- Grips an 8 mm carbon tail boom where it leaves a model glider's body; the owner removes the boom by hand.
- Datum: front face of a 1.5 mm plywood former, z aft along the boom.
- Former: 11.24 mm hole; the socket is glued here.
- Foam behind it: 14.2 mm recess from z 1.5 to 3.2, then an 11.1 mm bore to the foam's end at z 20.5.
- Collar, turned by hand: M11 × 0.75 thread from z 21.5 to 28.3 when tight, then an inner cone from 10.25 mm diameter at z 29.5, through 9.5 mm at z 31.5, to 9.13 mm at the collar's rear end, z 32.5.
- Load: up to 90 N sideways at the former.
- Outdoors, 0 to 40 °C.
- 10,000 a year.

The boom must be held firmly and still come out by hand, so this is a collet. PA6 lets the jaws bend many times. It is injection-moulded, with slides for the bore and the jaw slots, and the fine thread is then cut on a lathe.

A 14 mm flange, 1.2 mm thick, sits against the former's rear face, and a short spigot fills its hole. The body is 31.5 mm long, so its tip meets the collar's cone. Crossed slots split the last 8 mm into four jaws. Their bore is 0.04 mm under the boom's radius, so they touch before the collar squeezes them.

A moulded bore needs draft, which would let the boom rock. Four straight ribs, 1.5 mm wide, run from the front to z 23.5 with 0.04 mm of clearance. They carry the side load right at the former, where the wood can take it.

Between the ribs the bore narrows to their 4.04 mm radius where the slots begin, at z 23.5, and to the jaws' 3.96 mm only from there to z 28.5. A bore that narrows evenly from the front to z 28.5 would swallow the ribs at z 20.6 and leave the boom only 0.01 mm all round at z 23.5; moulded PA6 varies by more than that, so the boom could bind in the unsplit body.

CAD program (FreeCAD, mm):

```python
"""Boom socket. A collet with four jaws and an M11 x 0.75 thread. Four straight ribs in its drafted bore bear the boom where the former does"""

import FreeCAD as App
import Part
from FreeCAD import Vector

PLY = 1.5
BOOM_D = 8
SOCKET_X = 287
SOCKET_D = 11
FLANGE_D = 14
FLANGE_THICK = 1.2
COLLAR_X = 308.5
COLLAR_THREAD, COLLAR_PITCH, THREAD_RUN_OUT = 6.8, 0.75, 1.2
COLLET_CONE, JAW_LENGTH, JAW_BITE = (2, 4.75), 8, 0.04  # the collar's cone: its length as far as the socket's tip, and its radius there
SOCKET_RIB, SOCKET_PLAY = 1.5, 0.04
THREAD_FROM = COLLAR_X - SOCKET_X  # along the socket
THREAD_TO = THREAD_FROM + COLLAR_THREAD - THREAD_RUN_OUT
SOCKET_LENGTH = THREAD_FROM + COLLAR_THREAD + THREAD_RUN_OUT + COLLET_CONE[0]
COLLAR_CORE = SOCKET_D - COLLAR_PITCH


def turned(*profile):
    """Revolves points of radius and height about z."""
    points = [Vector(radius, 0, z) for radius, z in profile]
    outline = Part.Face(Part.makePolygon(points + points[:1]))
    return outline.revolve(Vector(0, 0, 0), Vector(0, 0, -1), 360)


def ring(part, radius, z):
    """The round edges of one radius at one height."""
    return [edge for edge in part.Edges if isinstance(edge.Curve, Part.Circle)
            and abs(edge.Curve.Radius - radius) < 0.02 and abs(edge.Curve.Center.z - z) < 0.02]


def collet_slots():
    y = -FLANGE_D / 2
    points = [Vector(-0.5, y, SOCKET_LENGTH - JAW_LENGTH), Vector(0.5, y, SOCKET_LENGTH - JAW_LENGTH),
              Vector(0.65, y, SOCKET_LENGTH), Vector(-0.65, y, SOCKET_LENGTH)]
    slot = Part.Face(Part.makePolygon(points + points[:1])).extrude(Vector(0, FLANGE_D, 0))
    return [slot, slot.rotated(Vector(0, 0, 0), Vector(0, 0, 1), 90)]


outer, neck, bore, tip = SOCKET_D / 2, SOCKET_D / 2 - 0.5, BOOM_D / 2, SOCKET_LENGTH
shoulder, cone = THREAD_TO + 0.5, COLLET_CONE[0] * (neck - COLLET_CONE[1]) / (COLLAR_CORE / 2 - COLLET_CONE[1])
socket = turned((outer, 0), (outer, PLY), (FLANGE_D / 2, PLY), (FLANGE_D / 2, PLY + FLANGE_THICK), (outer, PLY + FLANGE_THICK), (outer, THREAD_TO),
                (neck, shoulder), (neck, tip - cone), (COLLET_CONE[1], tip), (bore + 0.2, tip), (bore - JAW_BITE, tip - 0.3), (bore - JAW_BITE, tip - 3),
                (bore + SOCKET_PLAY, tip - JAW_LENGTH), (bore + 0.25, 0))  # only the split jaws are narrower than the ribs
socket = socket.makeFillet(0.5, ring(socket, outer, PLY + FLANGE_THICK))
socket = socket.cut(collet_slots())

rib = Part.makeBox(1, SOCKET_RIB, tip - JAW_LENGTH, Vector(bore - 0.5, -SOCKET_RIB / 2, 0))
rib = rib.cut(Part.makeCylinder(bore + SOCKET_PLAY, tip - JAW_LENGTH))
ribs = [rib.rotated(Vector(0, 0, 0), Vector(0, 0, 1), angle) for angle in (45, 135, 225, 315)]

result = socket.fuse(ribs).removeSplitter()
Part.show(result)
```
